A removable cross member runs under a sprayer's deck, between the hull's two sides. Please design the plate that ends it. The member is a box tube, 50 wide and 25 high, 2 wall, closed at both ends by these plates. Its top face is level with the top of the hull's side. Two M8 bolts come through the side from outside, 20.5 mm to each side of the tube's middle and 38 mm below its top face. Nobody can hold a nut inside once the deck is on. At worst the member carries the whole 2000 N of a full tank, so 1000 N at each end. It sits in a damp hull. We need 400 a year.

With 1000 N on two M8 bolts, each carries 500 N in shear, so strength doesn't set the size; the nuts do. I use weld nuts on the inner face, with flanges 22.5 mm across. They must fit below the tube, whose underside is 25 mm down. At 38 mm the flange's top edge is at 26.75 mm, which leaves 1.75 mm under the tube. A fillet on its 2 mm wall needs about 2 mm, so the weld underneath keeps to the middle 30 mm, where even a 3 mm leg clears both flanges. The short gap left on each side of it gets sealant after coating, to keep the damp out of the seam. The plate ends at 50 mm, just past the flange.

It is 74 mm wide, 12 mm more than the tube on each side, and 6 mm thick. I laser-cut it from S235, with 4 mm corners and 9 mm bolt holes.

A 6 mm hole opens into the middle of the tube's end. Without it hot air could leave the tube only through the narrow gaps in the weld, during welding and in the coating oven.

The model, in build123d:

```python
"""Cross plate. x runs along the hull from the tube's middle, y through the plate from mid-thickness, z up; the tube's top face is at z = 372."""

from build123d import *

SIDES = (-1, 1)  # behind and ahead of the tube's middle
PANEL_T = 3  # floor, ends, deck and most brackets
DECK_Z = 375
HULL_TOP = DECK_Z - PANEL_T
CROSS_H = 25
CROSS_X = (305, -60, -310)  # the first is bolted to the sides, the others are welded to the deck
CROSS_PLATE = (74, 50, 6)
CROSS_BOLTS, CROSS_BOLT_Z = 41, 334
CLEAR = {3: 3.4, 4: 4.5, 5: 5.5, 6: 6.6, 8: 9, 10: 11, 16: 17}
PY = (0, 1, 0)
CUT = Mode.SUBTRACT
cross_bolts = [(CROSS_X[0] + e * CROSS_BOLTS / 2, CROSS_BOLT_Z) for e in SIDES]


def block(x, y, z, r=0, about=None, mode=Mode.ADD):
    """A box between two x, two y and two z, with its edges (or those along one axis) rounded."""
    box = Solid.make_box(x[1] - x[0], y[1] - y[0], z[1] - z[0], Plane((x[0], y[0], z[0])))
    add(box.fillet(r, box.edges().filter_by(about) if about else box.edges()) if r else box, mode=mode)


def holes(points, way, d, reach=12):
    """Holes through what lies within reach of each point."""
    add([Solid.make_cylinder(d / 2, 2 * reach, Plane(origin=Vector(p) - Vector(way) * reach, z_dir=way)) for p in points], mode=CUT)


w, h, t = CROSS_PLATE
with BuildPart() as plate:
    block((-w / 2, w / 2), (-t / 2, t / 2), (HULL_TOP - h, HULL_TOP), 4, Axis.Y)
    holes([(x - CROSS_X[0], 0, z) for x, z in cross_bolts], PY, CLEAR[8])
    holes([(0, 0, HULL_TOP - CROSS_H / 2)], PY, 6)  # vents the tube

result = plate.part
```
